The body joins the two wheel motors of a small balancing desk robot to the neck that carries its head. Measured from the axle's middle (x rearward, y along the axle, z up), each motor has a 39 mm spigot reaching in to y = 4.4, a 49.6 mm flange that seats at y = ±9 with four 2.5 mm holes at radius 22.5 and 45 degrees, and a connector tab 16.6 mm wide that rises to z = 33.75; the wheel rims start at y = ±10. The neck is an 11.99 mm shank from z = 44.5 down to 34, with flats 9.2 mm apart across y on its lowest millimetre and M2 threads in its rear at z = 36.4 and 41. Tapping screws ST2.2 x 9.5 hold each motor through its flange, which is 1.5 mm thick, and M2 x 6 screws with 4.5 mm washers hold the neck. A hand pushes the head rearward with 50 N at z = 85, the motors may reach 50 °C, and 300 bodies are needed a year.

The push decides this piece: 50 N at 45 mm above the socket's middle presses a 12 mm socket, 9.5 deep, with about 13 MPa at its edge. Solid PLA takes that, and at 300 a year printing needs no mould. It softens at about 55 °C, so the motors' 50 °C is close to its limit.

It is printed on its side. The 39.4 mm motor bore comes out round, with 0.2 mm of play a side, and the push bends the body along its layers. The neck's socket then runs along the layers, which would leave its round stepped, so it is bored to size. A ledge under it carries the shank and keys its flats, and two holes from the rear take the cross screws.

The ring round the motor bore is 7.5 mm thick. Its four 1.7 mm pilots run right through and serve the screws of both motors. A window 17 mm wide and up to z = 34 clears the connector tabs.

The model, in CadQuery:

```python
"""Body."""

import math
import cadquery as cq

AXLE_Z = 31  # origin of the body and the wheels
NECK_Z = 75.5  # origin of the neck collar: the body's top face
PILOT = 1.7
PLAY = 0.2  # between printed pieces
EDGE = 0.3  # broken edges and lead-ins
BODY_HALF = 9
BODY_R = 27.2
BODY_TOP = NECK_Z - AXLE_Z
BODY_TOP_X, BODY_TOP_Y, BODY_FACET_X = 10.5, 5.1, 6.3
KNEE_X, KNEE_Z = 17, 30.3
SCOOP_FLOOR = ((9.8, 42.5), (16.1, 29), (24.1, 14))
SCOOP_EDGE = ((2.9, 42.5), (7, 30), (7, 14))
WINDOW_HALF, WINDOW_TOP = 8.5, 34
PANEL_W, PANEL_TOP, PANEL_DEPTH = 5.3, 41.7, 0.6
BODY_BORE = 39.4
MOTOR_SCREW_R = 22.5
CROSS_SCREW_X, CROSS_SCREW_Z, CROSS_CLEAR, CROSS_SPOT = 9.3, (36.4, 41), 2.2, 4.9
SOCKET_D, SOCKET_DEPTH = 12, 9.5  # bored H7 for the neck
SHANK_FLATS = 9.2
SIDES = (-1, 1)


def polar(r, angle):
    return r * math.cos(math.radians(angle)), r * math.sin(math.radians(angle))


def both_sides(half):
    """A symmetric outline from the points of its right half."""
    return [*half, *[(-u, v) for u, v in reversed(half)]]


touch = math.degrees(math.atan2(KNEE_Z, KNEE_X) - math.acos(BODY_R / math.hypot(KNEE_X, KNEE_Z)))
flank = [polar(BODY_R, touch), (KNEE_X, KNEE_Z), (BODY_TOP_X, BODY_TOP)]
body = (
    cq.Workplane("XZ")
    .polyline(both_sides(flank))
    .threePointArc((0, -BODY_R), flank[0])
    .close()
    .extrude(BODY_HALF, both=True)
    .faces("|Y")
    .edges()
    .chamfer(EDGE)
)

# four facets narrow the shoulders
for sx in SIDES:
    for sy in SIDES:
        a = cq.Vector(sx * BODY_TOP_X, sy * BODY_TOP_Y, BODY_TOP)
        b = cq.Vector(sx * BODY_FACET_X, sy * BODY_HALF, BODY_TOP)
        c = cq.Vector(sx * KNEE_X, sy * BODY_HALF, KNEE_Z)
        outward = (b - a).cross(c - a) * (-sx * sy)
        facet = cq.Workplane(cq.Plane(origin=a, normal=outward)).rect(100, 100).extrude(20)
        body = body.cut(facet)

# a scoop in the front and the back, which runs out downward
scoop = (
    cq.Workplane("XZ")
    .moveTo(*SCOOP_FLOOR[0])
    .threePointArc(SCOOP_FLOOR[1], SCOOP_FLOOR[2])
    .lineTo(BODY_R, SCOOP_FLOOR[2][1])
    .lineTo(BODY_R, SCOOP_FLOOR[0][1])
    .close()
    .extrude(BODY_HALF, both=True)
    .intersect(cq.Workplane("YZ").polyline(both_sides(SCOOP_EDGE)).close().extrude(BODY_R))
)
body = body.cut(scoop).cut(scoop.rotate((0, 0, 0), (0, 0, 1), 180))

# seats of both motors, and the window for their sockets
body = (
    body.cut(cq.Workplane("XZ").circle(BODY_BORE / 2).extrude(BODY_HALF, both=True))
    .edges(cq.selectors.RadiusNthSelector(0))
    .chamfer(0.4)
)
window = cq.Workplane("XY").box(2 * WINDOW_HALF, 2 * BODY_HALF, WINDOW_TOP, centered=(True, True, False))
panel = (
    cq.Workplane("XY")
    .box(PANEL_W, PANEL_DEPTH, PANEL_TOP - WINDOW_TOP, centered=False)
    .translate((0, -BODY_HALF, WINDOW_TOP))
)
motor_screws = (
    cq.Workplane("XZ")
    .polarArray(MOTOR_SCREW_R, 45, 360, 4)
    .circle(PILOT / 2)
    .extrude(BODY_HALF, both=True)
)
body = body.cut(window).cut(panel).cut(panel.rotate((0, 0, 0), (0, 0, 1), 180)).cut(motor_screws)

# the neck's socket bears all round, and takes the head's tilt; the ledge under it carries the shank and keys its flats
body = (
    body.cut(cq.Workplane("XY", origin=(0, 0, BODY_TOP)).circle(SOCKET_D / 2).extrude(-SOCKET_DEPTH))
    .faces(">Z")
    .edges("%CIRCLE")
    .chamfer(EDGE)
)
key = (
    cq.Workplane("XY", origin=(0, 0, WINDOW_TOP))
    .rect(SOCKET_D + 2 * PLAY, SHANK_FLATS + PLAY)
    .extrude(BODY_TOP - SOCKET_DEPTH - WINDOW_TOP)
)
body = body.cut(key)

# two screws draw the shank to the socket's rear, and hold it against turning and lifting
cross_screws = (
    cq.Workplane("YZ")
    .pushPoints([(0, z) for z in CROSS_SCREW_Z])
    .circle(CROSS_CLEAR / 2)
    .extrude(CROSS_SCREW_X)
)
spot = (
    cq.Workplane("YZ", origin=(CROSS_SCREW_X, 0, 0))
    .center(0, sum(CROSS_SCREW_Z) / 2)
    .slot2D(CROSS_SCREW_Z[1] - CROSS_SCREW_Z[0] + CROSS_SPOT, CROSS_SPOT, 90)
    .extrude(BODY_R)
)
body = body.cut(cross_screws).cut(spot)

result = body
```
